In a hollow robot joint, this part closes the rear of the motor's shaft and carries the ring that tells the shaft's angle. Distances run rearward from the shaft's end face.

- Shaft: M36 × 1 inside, 9 mm deep; from 11 mm inward a true bore of 33.6 mm.
- A brake hub, 42.4 mm outside, slides on the 40 mm shaft and must not come off. The fixed brake body round it, 43 mm inside, reaches back to 3.8 mm.
- Magnetic ring 40 × 50 × 4 mm: its rear face lies at 10.5 mm, 0.4 mm from a fixed sensor, without adjustment.
- A 20 mm cable tube passes through at another speed. A 20 × 27 × 4 mm bearing, from 1.5 to 5.5 mm, centres it in this part.
- The tube's own ring, 35 mm across, lies level with the first.
- Up to 1,200 rpm, both ways.
- Mechanics remove it from the rear with a hand tool, once the sensor's board and the cable tube with its ring are out.
- Three a robot, 150 a year.

The sensor gap is 0.4 mm and nobody will set it, so one piece must hold shaft, ring and bearing true to each other. It is turned from 6061, which does not draw off the ring's magnetic field.

The thread only pulls. A 33.56 mm nose ahead of it centres the cap in the shaft's bore, and a 42.4 mm flange seats on the shaft's end face. The same flange keeps the brake's hub on. The magnetic ring is bonded on a 39.96 mm seat against the flange's rear shoulder, 6.5 mm from the shaft's end, which fixes its face at 10.5.

Inside, a 27.02 mm seat takes the bearing, which is bonded in, since it would otherwise follow the tube out. Behind it a 37 mm recess leaves 1 mm round the tube's ring, and the 25 mm bore ahead clears the tube by 2.5 mm. Two 2.5 mm holes in the recess's floor take a pin spanner. Since the joint reverses, the thread needs locker, of medium strength at most, so that the spanner still undoes it.

CAD program (FreeCAD, mm):

```python
"""Rotor cap. Its nose centres it in the rotor shaft; it keeps the brake's hub on, and carries the rotor's ring and the tube's bearing. The shaft's end face lies at z = -61.2, and rearward is -z."""

import FreeCAD as App
import Part
from FreeCAD import Vector

BRAKE_Z = -47
BOARD_Z = -73
SENSOR_H = 0.9
SENSOR_GAP = 0.4
RING_Z = BOARD_Z + SENSOR_H + SENSOR_GAP
RING_T = 4
SHAFT_END = BRAKE_Z - 14.2
CAP_THREAD = (36, 1, 9)


def outline(points):
    """A face in the XZ plane through corners (diameter, z); a negative third number chamfers the corner."""
    corners = [Vector(p[0] / 2, 0, p[1]) for p in points]
    ends = []
    for k, p in enumerate(points):
        here, before, after = corners[k], corners[k - 1], corners[(k + 1) % len(corners)]
        if len(p) > 2:
            leg = -p[2]
            ends.append(here + (before - here).normalize() * leg)
            ends.append(here + (after - here).normalize() * leg)
        else:
            ends.append(here)
    return Part.Face(Part.makePolygon(ends + ends[:1]))


def turn(profile):
    """Revolves a profile of (diameter, z) about the z axis."""
    return outline(profile).revolve(Vector(0, 0, 0), Vector(0, 0, 1), 360)


SEAT_6704 = 27.02
TUBE_BEARING_Z = RING_Z + RING_T + 1  # this bearing centres the cable tube's end, and with it the output's encoder ring; the tube slides in it
CAP_NOSE = SHAFT_END + 15
ROTOR_CAP = [(25, CAP_NOSE, -0.5), (33.56, CAP_NOSE, -0.5), (33.56, SHAFT_END + 8.5), (CAP_THREAD[0], SHAFT_END + 8.5, -0.6), (CAP_THREAD[0], SHAFT_END + 3.15), (34.5, SHAFT_END + 3.15), (34.5, SHAFT_END),
             (42.4, SHAFT_END, -0.3), (42.4, RING_Z + RING_T), (39.96, RING_Z + RING_T), (39.96, RING_Z, -0.3), (37, RING_Z), (37, TUBE_BEARING_Z), (SEAT_6704, TUBE_BEARING_Z, -0.3), (SEAT_6704, TUBE_BEARING_Z + 4), (25, TUBE_BEARING_Z + 4)]

cap = turn(ROTOR_CAP)
for x in (16, -16):  # for a pin spanner
    cap = cap.cut(Part.makeCylinder(2.5 / 2, 3, Vector(x, 0, TUBE_BEARING_Z)))

result = cap
Part.show(result)
```
